Under each side of a 90 kg patrol robot's nose, something must meet the road before a fragile sensor does, and must also take a tow hook. It mounts against the flat underside of the floor, 93 mm above the road, where two M6 threads lie 70 mm apart along the direction of travel. From the line through those threads, the sensor's side is 12 mm inboard and hangs 31 mm below the floor; the tyre's face is 38 mm outboard, and the floor itself ends 6 mm outboard. Along the robot, the sensor reaches from 1 to 63 mm ahead of the middle between the threads. At least 50 mm of ground clearance must remain. If the robot grounds on one side, about 740 N press upward; towing pulls with about 300 N. Road dirt and salt water reach it. 400 are needed a year.

The part has to end between 31 and 43 mm below the floor. I choose 38, which is 7 mm lower than the sensor and leaves 55 mm of clearance.

It will be scraped and hooked, so I use 4 mm mild steel, laser-cut and bent once into an angle 128 mm long, then powder-coated. Aluminium would wear faster on the road. With only 12 mm free inboard, the flange stops 10 mm from the screw line and the leg stands outboard, its outer face at 20 mm, well clear of the tyre.

Grounding bends the flange over the floor's edge, 12 mm from the middle of the leg, with 740 × 12 = 8,900 N mm. All 128 mm of the 4 mm plate bear there, so that is 26 MPa, far below yield. The screws, 6 mm inside that edge, together hold against 8,900 / 6 = 1,480 N, which is little for two M6.

The leg's lower corners are rounded by 12 mm so that it rides over edges. A 14 mm hole in the middle of the leg takes the hook, with 7 mm of steel below it.

CAD program (OpenSCAD, mm):

```openscad
// Skid. It meets the road before the guide sensor does, and takes a tow hook.

$fn = 96;
eps = 0.01;

CLEAR_6 = 6.6;  // ISO 273 medium
CHEEK_SCREW_X = [-200, -130];
SKID = [128, 20, 38];
SKID_T = 4;
SKID_X = (CHEEK_SCREW_X[0] + CHEEK_SCREW_X[1]) / 2;
TOW_HOLE = 14;

length = SKID[0];
reach = SKID[1];
deep = SKID[2];
back = 10;         // the top flange ends here in y
bend = SKID_T;     // inside radius
corner_r = 12;

// A w by h plate whose upper left corner, at the origin, is rounded.
module rounded_corner(w, h, r) {
    hull() {
        translate([r, -r]) circle(r);
        translate([r, -h]) square([w - r, h]);
        translate([0, -h]) square([w, h - r]);
    }
}

// The section of the bent sheet, in y and z.
module strip(w, h, t, r) {
    difference() {
        rounded_corner(w, h, r + t);
        translate([t, -t]) rounded_corner(w, h, r);
    }
}

// The skid seen from the front, in x and z; it is open above the top face.
module front_outline() {
    hull() {
        for (side = [-1, 1])
            translate([side * (length / 2 - corner_r), corner_r - deep])
                circle(corner_r);
        translate([-length / 2, corner_r - deep])
            square([length, deep - corner_r + eps]);
    }
}

difference() {
    intersection() {
        rotate([90, 0, 90])
            linear_extrude(length + 2 * eps, center = true)
                translate([-reach, 0])
                    strip(reach + back, deep + eps, SKID_T, bend);
        rotate([90, 0, 0])
            linear_extrude(2 * (reach + eps), center = true)
                front_outline();
    }

    for (x = CHEEK_SCREW_X)
        translate([x - SKID_X, 0, -SKID_T - eps])
            cylinder(d = CLEAR_6, h = SKID_T + 2 * eps);

    translate([0, -reach - eps, TOW_HOLE - deep])
        rotate([-90, 0, 0])
            cylinder(d = TOW_HOLE, h = SKID_T + 2 * eps);
}
```
